The foot of a safety strut straddles a 20 mm thick anchor on a 20 mm pin, with one of these pieces on each side, and together they pass 77 kN of thrust when the strut catches a falling table. The strut ends in a flat steel plate, 68 mm fore and aft and 48 mm across, whose face lies 36 mm from the pin's axis. A cylinder's lug begins 28 mm from the strut's middle plane, and 800 pieces a year are wanted.

Half the thrust, 38.5 kN, comes to each side. A 10 mm plate on a 20 mm pin bears 38,500 / (20 x 10) = 193 MPa, which S355 takes without a pressed-in bush for a load that comes only in an emergency.

The outline widens from a 20 mm radius round the pin to a 48 mm foot on the strut's plate. Thrust runs straight down into that foot, at 80 MPa, so the weld mainly holds position.

Set 1 mm off the anchor, the outer face lies 21 mm from the middle. That leaves 3 mm of end plate outside it for the fillet, and 7 mm to the cylinder's lug. The profile is laser cut, and the pin holes of a pair are reamed in line after welding, because heat would pull separately finished holes apart.

The part in OpenSCAD (millimetres):

```openscad
// Lock lug.

$fn = 96;

RAM_PIN = 20;
LOCK_Z = 46;
PAD_T = 10;

x = 24;
y = LOCK_Z - PAD_T;

// a flat piece about its middle plane, with the pin hole
linear_extrude(height = PAD_T, center = true)
    difference() {
        // the flanks run from the top corners tangent to the round end
        hull() {
            circle(r = RAM_PIN);
            polygon([[x, y], [-x, y], [0, 0]]);
        }
        circle(r = RAM_PIN / 2);
    }
```
